- Dome shade of a wall lamp, tilting in a yoke. It also carries the lamp holder.
- Datum: the outside of its top, on the centre line.
- Top: an M10x1 spigot passes through the middle, with a 19 mm grip above and an 18 mm toothed washer below.
- Inside: a holder 28 mm across. The bulb's tip hangs 110.9 mm below the underside of the top and must not stick out. The globe is 45 mm, 25 W at most.
- Pivots: two bosses with saddles of 22.5 mm radius sit opposite each other, centred 15 mm below the datum. An M5 rod through both lines them up.
- Yoke: arms 62 mm apart inside, reaching 9 mm above and below the pivot axis and back toward the wall. The shade must clear them from 20 degrees toward the wall to 70 outward.
- Rim 120 to 150 mm across; mass up to 0.4 kg; dark satin look.
- 30 N push on the rim.
- 2,000 a year; the shop has no press.

Without a press, a round shell of this depth is spun from a disc. I use 1 mm DC01: some 39,000 mm² of sheet weighs 0.31 kg, while 1.5 mm would weigh 0.46 kg and miss the limit.

The shell is 113 mm deep, so the bulb ends 1.1 mm inside. A straight neck, 45 mm across, fits the saddles and leaves 7.5 mm round the holder. Its flat top seats grip and washer over a 10.4 mm hole.

The neck runs down 26.5 mm, past the arms' lower edge at 24 mm, before the shoulder swells out on a 72 mm radius. At 20 degrees toward the wall the shoulder still clears the arms by more than 4 mm.

The flank ends at 119 mm, and a short flange leads to a 135 mm rim. Its edge is rolled outward into a 5 mm bead, which stiffens the rim against knocks and hides the cut edge.

Two 5.5 mm holes in the neck pass the M5 rod while the bosses are silver brazed on. Blackening follows the brazing.

The model, in OpenSCAD:

```openscad
/*
Shade, modelled upside down: z = 0 is the outside of its top, and z grows toward the mouth.
*/

$fn = 120;
SAG = 0.02;  // of the facets along a bend

SHADE_T = 1;
LAMP_HOLE = 10.4;
NECK_D = 45;
NECK_H = 26.5;
NECK_R = 2;
SHOULDER = [52.5, 68.5];  // radius and depth where the shoulder runs into the flank
SHOULDER_R = 72;
BLEND_R = 3;
FLARE_R = 4;
DOME_D = 119;
RIM_D = 135;
SHADE_H = 113;
BEAD_D = 5;
PIVOT_DROP = 15;  // neck's top to the pivot
NECK_HOLE = 5.5;

// Point of a bend where the line has this heading; a positive radius turns left.
function on_bend(centre, radius, heading) =
    centre + radius * [sin(heading), -cos(heading)];

// Points along a bend, from its first heading to its last.
function bend_points(centre, radius, first, last) =
    let (steps = ceil(abs(last - first) / (2 * acos(1 - SAG / abs(radius)))))
    [for (i = [0 : steps]) on_bend(centre, radius, first + (last - first) * i / steps)];

// Bends of the shade's outside, from the neck to the end of the rolled rim.
// Each is its centre, radius, first heading and last heading.
function shade_line() =
    let (
        root = [NECK_D / 2, NECK_H],
        foot = [DOME_D / 2, SHADE_H - SHADE_T],

        // shoulder, and the flank that leaves it tangentially
        shoulder_chord = atan2(SHOULDER[1] - root[1], SHOULDER[0] - root[0]),
        joint = shoulder_chord + asin(norm(SHOULDER - root) / 2 / SHOULDER_R),
        shoulder = on_bend(SHOULDER, -SHOULDER_R, joint),
        flank_chord = atan2(foot[1] - SHOULDER[1], foot[0] - SHOULDER[0]),
        flank_r = norm(foot - SHOULDER) / 2 / sin(flank_chord - joint),
        flank = on_bend(SHOULDER, -flank_r, joint),

        // blends at the neck's root and at the flank's foot
        rise = asin((root[0] + BLEND_R - shoulder[0]) / (SHOULDER_R + BLEND_R)),
        flare = acos((flank[1] - foot[1] + FLARE_R) / (flank_r + FLARE_R)),

        bead_r = BEAD_D / 2 - SHADE_T
    )
    [
        [[NECK_D / 2 - NECK_R, NECK_R], NECK_R, 0, 90],
        [on_bend(shoulder, SHOULDER_R + BLEND_R, rise), -BLEND_R, 90, rise],
        [shoulder, SHOULDER_R, rise, joint],
        [flank, flank_r, joint, flare],
        [on_bend(flank, flank_r + FLARE_R, flare), -FLARE_R, flare, 0],
        [[(RIM_D - BEAD_D) / 2, foot[1] - bead_r], -bead_r, 0, -245],
    ];

// One thickness of sheet inside the line.
module wall_section(line, thickness) {
    outside = [
        for (b = line)
            for (p = bend_points(b[0], b[1], b[2], b[3])) p
    ];
    inside = [
        for (i = [len(line) - 1 : -1 : 0])
            let (b = line[i])
            for (p = bend_points(b[0], b[1] - thickness, b[3], b[2])) p
    ];
    points = concat(
        [[LAMP_HOLE / 2, 0]], outside, inside, [[LAMP_HOLE / 2, thickness]]
    );

    // bends that touch share a point
    polygon([
        for (i = [0 : len(points) - 1])
            if (i == 0 || norm(points[i] - points[max(i - 1, 0)]) > 1e-6) points[i]
    ]);
}

module pivot_hole() {
    translate([0, 0, PIVOT_DROP])
        rotate([0, 90, 0])
            cylinder(d = NECK_HOLE, h = 2 * NECK_D, center = true);
}

difference() {
    rotate_extrude() wall_section(shade_line(), SHADE_T);
    pivot_hole();
}
```
